The forearm of a handling robot is a hollow shaft that turns the wrist and lets its cables through, a bundle 27 mm thick that must also be reachable from the side. From the rear end, where a driving gear is centred and bolted (fifteen M8 and a pin on a 111 mm circle, round an O-ring of 88 × 3 mm), a tapered bearing of 130 mm bore sits at 25 to 57 mm, one of 150 mm bore at 355 to 393 mm, a seal for a 180 mm surface at 406 to 421 mm, and the wrist's face at 800 mm, with a 150 mm pilot, and twelve M12 and a 10 mm pin on a 192 mm circle. The tube goes in from the front past a 164 mm shoulder; it carries 200 kg at 718 mm beyond the wrist face, the wrist's own 100 kg at about 350 mm, and up to 1.7 kN m of twist. Plan for 2,000 a year.

Seats, flange and side openings in one piece point to a casting. I use ductile iron, sand-cast standing, then turn the bearing seats and mill the ends and openings.

The outside steps up from rear to front: 130 mm, 136 mm as cast between the bearings, 150 mm, then 180 mm for the seal. Each bearing goes on from the rear, and the front one stops against a shoulder. The 130 mm seat runs on to the end, where it also centres the gear.

The core follows these steps to keep the wall even, and leaves at least 84 mm for the cables. Two covered openings, 120 × 64 mm, give access from both sides.

Bending is greatest at the front bearing, where 3.0 kN m × 75 mm / 13.3 × 10⁶ mm⁴ gives 17 MPa. The stress is highest some 50 mm behind it, where the tube is still 136 mm across: 2.6 kN m × 68 mm / 8.9 × 10⁶ mm⁴ gives 20 MPa. Stiffness, not strength, sets the wall, which is about 11.5 mm in the forward part and 7 mm at its thinnest, beside the openings. The wrist flange is 22 mm thick.

The model, in build123d:

```python
"""Arm tube, along x: its rear end is at x = -175 and the wrist's face at x = 625."""

import math
from collections import namedtuple
from functools import cache
from build123d import *

STOCK = 3
PRESSED = -0.02
GROOVE_DEPTH = 2.3
LEAD = 0.8  # lead-in chamfer
PITCH = {3: 0.5, 4: 0.7, 5: 0.8, 6: 1, 8: 1.25, 10: 1.5, 12: 1.75, 14: 2, 16: 2, 20: 1.5, 24: 3, 27: 2}
CLEAR = {3: 3.4, 4: 4.5, 5: 5.5, 6: 6.6, 8: 9, 10: 11, 12: 13.5, 14: 15.5, 16: 17.5, 24: 30}
CENTRE = [(0, 0)]


def polar(radius, angles, about=(0, 0)):
    return [(about[0] + radius * math.cos(math.radians(a)), about[1] + radius * math.sin(math.radians(a))) for a in angles]


def circle(radius, count, first=0, about=(0, 0)):
    return polar(radius, [first + 360 * k / count for k in range(count)], about)


def grid(half_u, half_v, about=(0, 0)):
    return [(about[0] + u * half_u, about[1] + v * half_v) for u, v in ((1, 1), (-1, 1), (-1, -1), (1, -1))]


def oblong(u0, u1, v0, v1):
    return [(u0, v0), (u1, v0), (u1, v1), (u0, v1)]


class Belt(list):
    """An outline drawn taut round circles (u, v, radius), listed anticlockwise."""


TUBE_END = -175
WRIST_FACE = 625
WRIST_BOLTS = polar(96, [corner + step for corner in (45, 135, 225, 315) for step in (-14, 0, 14)])
WRIST_PIN, WRIST_PILOT = [(0, 96)], 150
HATCH_FACE = 88
HATCH = [(300, -14), (345, -52), (455, -52), (485, -24), (485, 24), (455, 52), (345, 52), (300, 14)]
HATCH_SCREWS, HATCH_WINDOW = [(316, 0), (472, 16), (472, -16)], oblong(335, 455, -32, 32)
ADD = Mode.ADD
CUT = Mode.SUBTRACT


def point(axis, level, spot=(0, 0)):
    u, v = spot[:2]
    return Vector({"X": (level, u, v), "Y": (u, level, v), "Z": (u, v, level)}[axis[-1]])


def normal(way):
    return point(way, -1 if way[0] == "-" else 1)


def place(way, level, spot=(0, 0), turn=0):
    """A spot on a face, with z pointing out of the face."""
    return Plane(point(way, level, spot), point(way, 0, (1, 0)), normal(way)).location * Rot(0, 0, turn)


def places(way, level, spots, about=(0, 0)):
    return [place(way, level, spot) for spot in shifted(spots, about)]


def shifted(spots, *origins):
    return [(u + du, v + dv) for du, dv in origins for u, v in spots]


def sketch(axis, level, shape, radius=0, inset=0):
    """The face inside a Belt, or inside corners (u, v) or (u, v, own radius), drawn smaller all round by inset."""
    spots, arcs = [complex(*c[:2]) for c in shape], []
    hand = math.copysign(1, sum((a.conjugate() * b).imag for a, b in zip(spots, spots[1:] + spots[:1])))
    for k, here in enumerate(spots):
        after = (k + 1) % len(spots)
        come, go = here - spots[k - 1], spots[after] - here
        a, b = come / abs(come), go / abs(go)
        if isinstance(shape, Belt):
            s, t = (shape[k - 1][2] - shape[k][2]) / abs(come), (shape[k][2] - shape[after][2]) / abs(go)
            first, last = a * complex(s, -math.sqrt(1 - s * s)), b * complex(t, -math.sqrt(1 - t * t))
            arcs.append([here + (shape[k][2] - inset) * n for n in (first, -1j * (last - first) / abs(last - first), last)])
            continue
        bend = math.atan2((b / a).imag, (b / a).real)
        here += hand * inset * 1j * (a + b) / (1 + math.cos(bend))
        r = shape[k][2] if len(shape[k]) > 2 else radius
        r = r and max(r - inset * hand * math.copysign(1, bend), min(r, 1))
        leg = r * math.tan(abs(bend) / 2)
        arcs.append([here - a * leg, here + (b - a) / abs(b - a) * (math.hypot(r, leg) - r), here + b * leg] if r else [here])
    arcs, edges = [[point(axis, level, (p.real, p.imag)) for p in arc] for arc in arcs], []
    for arc, following in zip(arcs, arcs[1:] + arcs[:1]):
        if len(arc) == 3:
            edges.append(Edge.make_three_point_arc(*arc))
        if (following[0] - arc[-1]).length > 1e-6:
            edges.append(Edge.make_line(arc[-1], following[0]))
    return Face(Wire(edges))


def rounded(solid, axis, level, radius):
    """The solid with its edges at that level rounded."""
    k = "XYZ".index(axis)
    return solid.fillet(radius, [e for e in solid.edges() if all(abs(tuple(e @ t)[k] - level) < 1e-4 for t in (0, 0.5, 1))])


def slab(axis, start, end, shape, radius=0, edge=0, inset=0, mode=ADD):
    """An outline extruded from start to end; edge rounds both its rims."""
    solid = extrude(sketch(axis, start, shape, radius, inset), abs(end - start), dir=point(axis, end - start).normalized(), mode=Mode.PRIVATE).solid()
    add(rounded(rounded(solid, axis, start, edge), axis, end, edge) if edge else solid, mode=mode)


def drafted(axis, shape, tiers, radius=0, mode=ADD):
    """An outline lofted through tiers (level, inset) or (level, inset, edge radius)."""
    solid = loft([sketch(axis, tier[0], shape, radius, tier[1]) for tier in tiers], ruled=True, mode=Mode.PRIVATE).solid()
    for level, _, edge in (tier for tier in tiers if len(tier) > 2):
        solid = rounded(solid, axis, level, edge)
    add(solid, mode=mode)


def turned(axis, profile, spots=CENTRE, mode=ADD):
    """A profile of (radius, level) or (radius, level, corner radius) revolved about the axis through each spot."""
    solid = revolve(sketch("Y", 0, profile), Axis.Z, mode=Mode.PRIVATE).solid()
    add([place("+" + axis, 0, spot, 0 if axis == "Z" else 97) * solid for spot in spots], mode=mode)


Cut = namedtuple("Cut", "kind name way level spots d depth core rise", defaults=(0, 0))


def faced(name, way, level, spots, d, core=0, rise=STOCK + 1):
    return Cut("face", name, way, level, spots, d, 0, core, rise)


def flat(name, way, level, spots, size, rise=STOCK + 1):
    return Cut("flat", name, way, level, spots, size, 0, 0, rise)


def bored(name, way, level, spots, d, depth, core=None):
    """A seat with a lead-in, cut from a cored hole."""
    return Cut("bore", name, way, level, spots, d, depth, d - 2 * STOCK - 2 if core is None else core)


def drilled(name, way, level, spots, d, depth, rise=0):
    return Cut("drill", name, way, level, spots, d, depth, 0, rise)


def reamed(name, way, level, spots, d, depth):
    return Cut("ream", name, way, level, spots, d, depth)


def dowelled(name, way, level, spots, fit, depth=12, d=10):
    return reamed(name, way, level, spots, round(d + fit, 2), depth)


def tapped(name, way, level, spots, d, depth):
    return Cut("tap", name, way, level, spots, d, depth)


def pilot_hole(cut):
    """Diameter and full depth of the drilled hole."""
    if cut.kind == "tap":
        return round(cut.d - PITCH[cut.d] + 0.01, 1), cut.depth + 3 * PITCH[cut.d]
    return (round(cut.d) - 0.2, cut.depth + 2) if cut.kind == "ream" else (cut.d, cut.depth)


def machine(cuts):
    tools = []
    for cut in cuts:
        if cut.kind == "flat":
            tool = extrude(sketch("Z", 0, grid(cut.d[0] / 2, cut.d[1] / 2), 10), cut.rise, dir=(0, 0, 1), mode=Mode.PRIVATE)
        else:
            r = cut.d / 2
            if cut.kind == "face":
                profile = oblong(cut.core / 2, r, 0, cut.rise)
            elif cut.kind == "groove":
                profile = oblong(0, r, -cut.depth, 0)
            elif cut.kind == "bore":
                profile = [(0, 0), (r + LEAD, 0), (r, -LEAD), (r, -cut.depth), (0, -cut.depth)]
            else:
                d, deep = pilot_hole(cut)
                step = [(r, -cut.depth), (d / 2, -cut.depth)] if d < cut.d else []
                profile = [(0, cut.rise), (r, cut.rise), *step, (d / 2, -deep), (0, -deep)]
            tool = revolve(sketch("Y", 0, profile), Axis.Z, mode=Mode.PRIVATE)
        tools += [at * tool.solid() for at in places(cut.way, cut.level, cut.spots)]
    add(tools, mode=CUT)


def sync_hole(axis, way, level, spot):
    """One of a joint's pair of marks: they stand in line at its zero, where the two pins of the calibration gauge drop into them."""
    return drilled(f"zero mark of axis {axis}", way, level, [spot], 6, 8)


@cache
def arm_tube_casting():
    with BuildPart() as part:
        turned("X", [(0, TUBE_END - STOCK), (68, TUBE_END - STOCK), (68, 150), (78, 170), (78, 215), (92.5, 215), (92.5, 262), (89.5, 268), (89.5, 497, 10), (84, 518, 10), (84, WRIST_FACE - 24, 2),
                     (107, WRIST_FACE - 23), (107, WRIST_FACE + STOCK), (0, WRIST_FACE + STOCK)])
        for side in (1, -1):
            drafted("Y", HATCH, [(side * 50, -9), (side * (HATCH_FACE + STOCK), -3)], 16)
            drafted("Y", Belt([(548, 0, 15), (566, 0, 15)]), [(side * 76, -2), (side * 89, 0, 2)])
        # the core follows the front bearing's seat and shoulder, to keep the wall even
        turned("X", [(0, -200), (42, -200), (42, -140), (55, -115), (55, 146, 10), (62, 168, 10), (62, 222, 10), (78, 242, 10), (78, 490, 20), (71, 525), (71, 660), (0, 660)], mode=CUT)
        slab("Y", -100, 100, HATCH_WINDOW, 26, mode=CUT)
        for side in (1, -1):  # the rim of each window is cored out from inside
            drafted("Y", HATCH_WINDOW, [(side * 58, -27), (side * 82, -1)], 10, CUT)
    return part.part


TUBE_TURNING = [(64, TUBE_END), (65.03, TUBE_END + 1), (65.03, -112), (74, -103), (74, 164), (75.03, 166), (75.03, 218), (89, 218), (90, 220), (90, 270)]
GEAR_4_PIN, *GEAR_4_BOLTS = circle(55.5, 16)
ARM_TUBE_CUTS = [
    faced("wrist face", "+X", WRIST_FACE, CENTRE, 220, 136),
    bored("wrist pilot", "+X", WRIST_FACE, CENTRE, WRIST_PILOT, 6, 136),
    drilled("wrist screws", "+X", WRIST_FACE, WRIST_BOLTS, CLEAR[12], 26),
    dowelled("wrist pin", "+X", WRIST_FACE, WRIST_PIN, PRESSED),
    faced("gear face", "-X", TUBE_END, CENTRE, 140, 80),
    faced("O-ring seat", "-X", TUBE_END + GROOVE_DEPTH, CENTRE, 94, 80, GROOVE_DEPTH),
    tapped("gear screws", "-X", TUBE_END, GEAR_4_BOLTS, 8, 20),
    dowelled("gear pin", "-X", TUBE_END, [GEAR_4_PIN], PRESSED),
    sync_hole(4, "+Y", 90, (256, 0)),
    *[cut for way, side in (("+Y", 1), ("-Y", -1)) for cut in (
        flat("hatch face", way, side * HATCH_FACE, [(392, 0)], (206, 124)),
        tapped("hatch screws", way, side * HATCH_FACE, HATCH_SCREWS, 5, 16),
        tapped("equipment hole", way, side * 89, [(557, 0)], 8, 9))]]
TUBE_FLANGE_BACK = [(86.5, WRIST_FACE - 30), (86.5, WRIST_FACE - 22), (110, WRIST_FACE - 22)]

with BuildPart() as part:
    add(arm_tube_casting())
    turned("X", [*TUBE_TURNING, (100, 270), (100, -200), (64, -200)], mode=CUT)
    turned("X", [*TUBE_FLANGE_BACK, (110, WRIST_FACE - 30)], mode=CUT)
    machine(ARM_TUBE_CUTS)

result = part.part
```
